A left and a right landing leg of our drone are one bent tube, 15 mm in diameter, lying across under a flat aluminium floor. Two skids join its feet to those of a second such tube. Two of your pieces hold each tube, 78 mm either side of the aircraft's middle.

With the tube's axis as datum, the floor's underside is 7.5 above it, touching the tube. M3 threads open downward in the floor structure, 17 mm to each side of the axis.

A level landing mainly presses the tube upward. The worst case is a landing on one skid: 326 N at the skid, 244 mm outside the near saddle, levers the tube away from the floor at the far one, 156 mm further in, with 326 x 244 / 156 = 510 N. The tube must not slide or turn. Outdoors, grass and wet included. 240 a year.

The floor is one jaw and the saddle the other. It is a U of 7.5 mm radius that fits the tube's lower half, with an ear at each side for a screw.

The ears end 0.4 mm short of the floor. Without this gap they would bottom first and leave the tube loose. The U has a 2.5 mm wall. The ears are 4 thick, since they bend: 510 N shared by two screws is 255 N, acting 7 mm from the U's side. On a section 12 wide and 4 high that gives 255 x 7 / 32 = 56 MPa. The thinner wall beside it sees most: 255 x 8.3 / 12.5 = 169 MPa, still under the 275 of 6061-T6.

Tightening bends the same wall, which yields at 275 x 12.5 / 8.3 = 414 N a screw. The usual 1 N m on an M3 pulls about four times that. So these screws get only 0.15 N m, with thread lock: 150 / (0.2 x 3) = 250 N each, or 166 MPa. A landing on one skid first relieves the floor, so only part of its 255 N is added. Even all of it, 505 N in sum, would bend the wall slightly for good but not fold it, which takes 1.5 x 414 = 621 N.

Both screws together press the tube on the floor with 500 N. At a friction of 0.2 on two sides that holds 200 N a saddle and 400 N a tube against sliding. The landing's 326 N point upward; along the tube acts only the skid's sideways drag, which on grass is a part of them. A landing on one skid frees the floor at the far saddle, but at the near one it presses the tube on the floor with 326 + 510 = 836 N more, so the grip does not drop. Against turning it is only 200 x 7.5 = 1500 N mm a saddle, so 3000 / 308 = 10 N of drag at the skids, 308 mm lower, would turn a tube. There the skids must hold, which tie the two tubes into a frame. Its corners at the feet must be stiff, as hinged ones would let both tubes turn together: the skids are bonded into fittings that are bolted to the legs.

The whole profile is cut through 12 mm of flat bar with one end mill, so the inner corners under the ears have a 3 mm radius. The bar is then turned over and faced, and two 3.4 mm holes on a 34 mm pitch are drilled in a jig. Anodising protects it outdoors.

CAD program (build123d, mm):

```python
"""Leg saddle."""

from build123d import *

M3_CLEAR = 3.4
LEG_D = 15
SADDLE_W, SADDLE_PITCH, SADDLE_WALL, SADDLE_EAR, SADDLE_GAP = 12, 34, 2.5, 4, 0.4
UP = (Align.CENTER, Align.CENTER, Align.MIN)
HERE = Location()
ALONG_Y = Rot(-90, 0, 0)  # z along +y; sketch axes x, -z


def post(d, z0, z1, *spots, on=HERE, mode=Mode.ADD):
    with Locations(*[on * Pos(x, y, z0) for x, y in spots or [(0, 0)]]):
        Cylinder(d / 2, z1 - z0, align=UP, mode=mode)


def bore(d, z0, z1, *spots, on=HERE):
    post(d, z0, z1, *spots, on=on, mode=Mode.SUBTRACT)


def both(size):
    return (-size / 2, size / 2)


r, wide, ear = LEG_D / 2, SADDLE_PITCH / 2 + 5, LEG_D / 2 - SADDLE_GAP
with BuildPart() as saddle:
    with BuildSketch() as side:
        with BuildLine():
            Polyline((-r, 0), (-r, ear), (-wide, ear), (-wide, ear - SADDLE_EAR), (-r - SADDLE_WALL, ear - SADDLE_EAR), (-r - SADDLE_WALL, 0))
            ThreePointArc((-r - SADDLE_WALL, 0), (0, -r - SADDLE_WALL), (r + SADDLE_WALL, 0))
            Polyline((r + SADDLE_WALL, 0), (r + SADDLE_WALL, ear - SADDLE_EAR), (wide, ear - SADDLE_EAR), (wide, ear), (r, ear), (r, 0))
            ThreePointArc((r, 0), (0, -r), (-r, 0))
        make_face()
        fillet([v for v in side.vertices() if abs(abs(v.X) - r - SADDLE_WALL) < 0.01 and v.Y > 1], 3)
    extrude(amount=SADDLE_W / 2, both=True)
    bore(M3_CLEAR, 0, r, *[(x, 0) for x in both(SADDLE_PITCH)], on=ALONG_Y)

result = saddle.part
```
